- Needed: a stationary, flexible cover for the 25.2 mm wide top opening of an enclosed linear axis. It keeps dust and dropped small parts off the screw and guide while a slider's bridge passes beneath it.
- Datum: opening centreline, drive-end screw row, top of the magnets.
- Magnets: one along each edge of the opening, 12.6 to 15.1 mm from the centreline. They must hold the cover down.
- Ends: two M3 screws each, 9.5 mm either side of centre; the rows are 536 mm apart. A clamp plate, 31 x 12 mm with 3 mm corners, is centred on each row.
- Slider: its centre runs from 68 to 486 mm at 500 mm/s. A 52 mm radius shoe lifts the cover 7.6 mm; reverse bends of like radius bring it down within 39 mm either way. Guides beside the crest stand 31.4 mm apart.
- Dry indoor use, long flexing life.
- 1,500 a year.

The strip must bend at every pass, yet lie flat on magnets. Hard-rolled 301 stainless is springy and magnetic; annealed 304 would hardly be held.

- **Thickness, 0.1 mm:** bending stress is 190,000 x 0.05 / 52 = 183 MPa. At 0.2 mm it would double, and the strip would be eight times as stiff for the magnets to pull down. Flexing life is still to be tested.
- **Width, 30 mm:** it overlaps each magnet by 2.4 mm and leaves 0.7 mm to each guide.
- **Length:** the wave over the slider takes up 2 mm, so the flat blank is about 550 mm long with hole rows 538 mm apart. It is made flat and drawn as it lies in use.
- **Holes, 4.4 mm:** 0.7 mm of play round each M3 screw lets the strip be centred and its slack set.
- **Corners, 3 mm radius:** square ones would stick out from under the clamps.
- **Process:** holes are punched and ends cropped from slit coil with rounded edges. The wave stops 11 mm short of the nearest hole row, so no punched or cropped edge flexes.

The model, in build123d:

```python
"""Dust strip.

x runs across from the opening's centreline, y toward the drive end, z up from the top of the magnets.
y = 0 is the slider's centre as drawn; the drive-end screw row, the brief's datum, is at y = 81.
"""

from math import radians, sin
from build123d import *

STROKE = 400
BLOCK_L, SIDE_L = 18, STROKE + 135
END_Y = -BLOCK_L - SIDE_L
SLIDER_Y = -93
CLAMP_L = 12
CLAMP_R = 3
CLAMP_SCREW_X = 9.5
STRIP_W, STRIP_T, STRIP_HOLE = 30, 0.1, 4.4  # wide holes, to centre it and set its slack
WAVE_R, WAVE_ANGLE = 52, 22
WAVE_HALF = (2 * WAVE_R + STRIP_T) * sin(radians(WAVE_ANGLE))
REAR_CLAMP_Y, FRONT_CLAMP_Y = -12, 5
CLAMPS_Y = (REAR_CLAMP_Y, END_Y + FRONT_CLAMP_Y)

rear, front = (y - SLIDER_Y for y in CLAMPS_Y)
with BuildPart() as part:
    with BuildSketch(Plane.YZ):
        with BuildLine():
            for lift in (0, STRIP_T):
                flat = Line((front - CLAMP_L / 2, lift), (-WAVE_HALF, lift))
                rise = JernArc(flat @ 1, flat % 1, WAVE_R + STRIP_T - lift, WAVE_ANGLE)
                crest = JernArc(rise @ 1, rise % 1, WAVE_R + lift, -2 * WAVE_ANGLE)
                fall = JernArc(crest @ 1, crest % 1, WAVE_R + STRIP_T - lift, WAVE_ANGLE)
                Line(fall @ 1, (rear + CLAMP_L / 2, lift))
            for end in (front - CLAMP_L / 2, rear + CLAMP_L / 2):
                Line((end, 0), (end, STRIP_T))
        make_face()
    extrude(amount=STRIP_W / 2, both=True)
    fillet(part.edges().filter_by(Axis.Z), CLAMP_R)
    with Locations(*[(x, y) for x in (CLAMP_SCREW_X, -CLAMP_SCREW_X) for y in (rear, front)]):
        Hole(STRIP_HOLE / 2)

result = part.part
```
